Job: to pull the front shell of a calf brace shut against the rear shell, on the inner side of the leg, by hand and without tools.

- At the rear it hands its pull to a plate 45 mm wide, 12 mm long and 2 mm thick, held by two 4 mm rivets 22 mm apart.
- At the front it passes through a wire loop: 4 mm wire, opening 48 × 8 mm. Along the cuff's curve the loop is about 102 mm from the rivets.
- It doubles back there and closes on itself with hook and pile tape, 45 mm wide and 2 mm thick each.
- The wearer draws it up to 5.7 mm further through the loop as the calf shrinks; there the two shells wedge.
- Pull: 355 N at each step, or 740 N if none of the wearer's weight rests on the cuff. A hard landing multiplies either by 1.7.
- Sweat, rain, mud, daily opening. 300 a year.

I use polyester webbing, 45 mm wide and 1 mm thick. It fits the 48 mm loop and matches plate and tapes. Rated at 8 kN, it has over six times the worst pull, 1260 N. Hot cutting seals its edges.

Rivets straight through a single layer would tear it. So the strap folds round the plate, and a tail runs back under it, sewn down with a box of stitches 23 mm long. Four 4.1 mm holes meet in pairs over the rivets when it is folded. The pull then reaches the plate over the full width.

In front of the rivets the tape zone follows the cuff, and the last 10.4 mm before the loop stay bare so that the strap can be drawn further. The hook would meet the wire after 8.4 mm, so the 5.7 mm are free. After the fold it runs back over the hook. The end lies toward the cuff, is free of tape to grip, and is cut on a 10 mm slant. Developed length is about 295 mm.

Both tapes are sewn all round, 2.5 mm inside their edges. Seams along the pile's sides and one parallel to the slanted tip wouldn't do: the hook would have none, the pile would be loose at its loop end, and the slanted seam would run up to 2.8 mm past the pile. The hook is sewn on before the tail is folded under, so that its rear seam doesn't catch the tail where it steps off the plate. The box on the tail then goes through the hook too, with its sides on the hook's seam.

CAD program (FreeCAD, mm):

```python
"""Inner strap."""

import math
import FreeCAD as App
import Part
from FreeCAD import Vector

STRAP_WIDTH = 45
WEBBING_T = 1  # polyester, 8 kN
SEAM = 0.05  # between layers that are sewn together
WIRE_D = 4
FOLD = (WIRE_D + WEBBING_T) / 2
STRAP_ROOT = 12  # flat on the strap plate
STRAP_RUN = [6, (37, 29.5), 8, (120, 25)]
STRAP_LEAD = 10.4  # bare of tape, so that the strap can be drawn further through its loop
STRAP_TIP = [(14, 30), 10]  # lies back toward the cuff
STRAP_SLANT = 10  # its tip is cut on the slant
PLATE_T = 2
RIVET_PITCH = 22
TAIL_STEP = 40  # degrees at which the tail steps off the plate
STITCH_PITCH, STITCH_LENGTH, STITCH_WIDTH, STITCH_DEPTH, STITCH_MARGIN = 4.7, 3, 0.5, 0.2, 2.5
RIVET_HOLE = 4.1


def length(path):
    return sum(part[0] * math.radians(abs(part[1])) if isinstance(part, tuple) else part for part in path)


def along(path, run):
    """Where a strip is after `run` of its length: x along it, y across it, z toward its upper face."""
    at = App.Placement()
    for part in path:
        size = min(length([part]), max(run, 0))
        if isinstance(part, tuple):
            radius = math.copysign(*part)
            turn = App.Rotation(Vector(0, 1, 0), -math.degrees(size / radius))
            at = at * App.Placement(Vector(0, 0, 0), turn, Vector(0, 0, radius))
        else:
            at = at * App.Placement(Vector(size, 0, 0), App.Rotation())
        run -= size
    return at


def layer(path, outward, way=1):
    """The path of a layer that lies outside another; way = -1 runs it back."""
    return [(part[0] + outward, way * part[1]) if isinstance(part, tuple) else part for part in path[::way]]


def face_line(path, lift):
    """Edges of the line that runs `lift` above the path."""
    edges = []
    for k, part in enumerate(path):
        start, size = length(path[:k]), length([part])
        a, b, c = (along(path, start + size * f).multVec(Vector(0, 0, lift)) for f in (0, 0.5, 1))
        edges.append(Part.Arc(a, b, c).toShape() if isinstance(part, tuple) else Part.LineSegment(a, c).toShape())
    return edges


def edge_view(path, thickness, width):
    """The strip's section, at one of its long edges."""
    under, over = face_line(path, -thickness / 2), face_line(path, thickness / 2)
    start, end = (
        Part.LineSegment(at.multVec(Vector(0, 0, -thickness / 2)), at.multVec(Vector(0, 0, thickness / 2))).toShape()
        for at in (along(path, 0), along(path, length(path)))
    )
    return Part.Face(Part.Wire([*under, end, *over[::-1], start])).translated(Vector(0, -width / 2, 0))


def strap_tail():
    """The strap's first part: sewn under it, it steps down by the plate's thickness, runs back under the plate and folds round it."""
    (room, *sewn), step = layer(STRAP_RUN[:3], -WEBBING_T - SEAM), math.radians(TAIL_STEP)
    radius = (PLATE_T - SEAM - WEBBING_T * math.sin(step)) / (2 - 2 * math.cos(step))
    flat = STRAP_ROOT + room - 2 * radius * math.sin(step) - WEBBING_T * (1 + math.cos(step))
    return [*layer(sewn, 0, -1), WEBBING_T, (radius, -TAIL_STEP), WEBBING_T, (radius, TAIL_STEP), flat, ((PLATE_T + WEBBING_T) / 2, 180)]


STRAP_TAIL = strap_tail()
STRAP_OUT = [STRAP_ROOT, *STRAP_RUN, STRAP_LEAD]
STRAP = [*STRAP_TAIL, *STRAP_OUT, (FOLD, -180), *layer(STRAP_OUT, 2 * FOLD, -1), *layer(STRAP_TIP[::-1], 0, -1)]
STRAP_HOLES = [length(STRAP_TAIL[:-1]) - STRAP_ROOT / 2, length(STRAP_TAIL) + STRAP_ROOT / 2]
RIVET_PAIR = [(0, way * RIVET_PITCH / 2, 0) for way in (-1, 1)]


def stitches(a, b):
    """The middles of the stitches on a seam from a to b, in the flat."""
    count = int(math.dist(a, b) / STITCH_PITCH)
    return [tuple(p + (q - p) * (k + 0.5) / count for p, q in zip(a, b)) for k in range(count)]


def box_seams(start, end):
    w = STRAP_WIDTH / 2 - STITCH_MARGIN
    corners = [(start, -w), (end, -w), (end, w), (start, w)]
    return list(zip(corners, corners[1:] + corners[:1]))


def strap_seams():
    """All round both tapes, and the box on the tail."""
    hook = length(STRAP_TAIL) + STRAP_ROOT
    pile = length(STRAP_TAIL + STRAP_OUT) + math.pi * FOLD + STRAP_LEAD
    tapes = [(hook, hook + length(STRAP_RUN)), (pile, length(STRAP) - length(STRAP_TIP))]
    tail = box_seams(STITCH_MARGIN, length(STRAP_TAIL[:2]) - WEBBING_T)[1::2]  # its sides lie on the hook's seam, and are drawn with that
    return [*(seam for start, end in tapes for seam in box_seams(start + STITCH_MARGIN, end - STITCH_MARGIN)), *tail]


def stitch_places(path, seams):
    places = []
    for a, b in seams:
        turn = App.Rotation(Vector(0, 0, 1), math.degrees(math.atan2(b[1] - a[1], b[0] - a[0])))
        places += [along(path, s) * App.Placement(Vector(0, w, WEBBING_T / 2), turn) for s, w in stitches(a, b)]
    return places


side = 1

slant = math.degrees(math.atan2(STRAP_SLANT, STRAP_WIDTH))
webbing = edge_view(STRAP, WEBBING_T, STRAP_WIDTH).extrude(Vector(0, STRAP_WIDTH, 0)).removeSplitter()

tip_place = along(STRAP, length(STRAP) - STRAP_SLANT / 2) * App.Placement(Vector(0, 0, 0), App.Rotation(Vector(0, 0, 1), side * slant))
tip = Part.makeBox(STRAP_SLANT + 2, STRAP_WIDTH + STRAP_SLANT, 2 * WEBBING_T, Vector(0, -(STRAP_WIDTH + STRAP_SLANT) / 2, -WEBBING_T))
webbing = webbing.cut(tip.transformed(tip_place.toMatrix()))

hole = Part.makeCylinder(RIVET_HOLE / 2, 2 * WEBBING_T, Vector(0, 0, -WEBBING_T))
hole_places = [along(STRAP, s) * App.Placement(Vector(*at), App.Rotation()) for s in STRAP_HOLES for at in RIVET_PAIR]
webbing = webbing.cut([hole.transformed(place.toMatrix()) for place in hole_places])

stitch = Part.makeBox(STITCH_LENGTH, STITCH_WIDTH, 2 * STITCH_DEPTH, Vector(-STITCH_LENGTH / 2, -STITCH_WIDTH / 2, -STITCH_DEPTH))
webbing = webbing.cut([stitch.transformed(place.toMatrix()) for place in stitch_places(STRAP, strap_seams())])

result = webbing
Part.show(result)
```
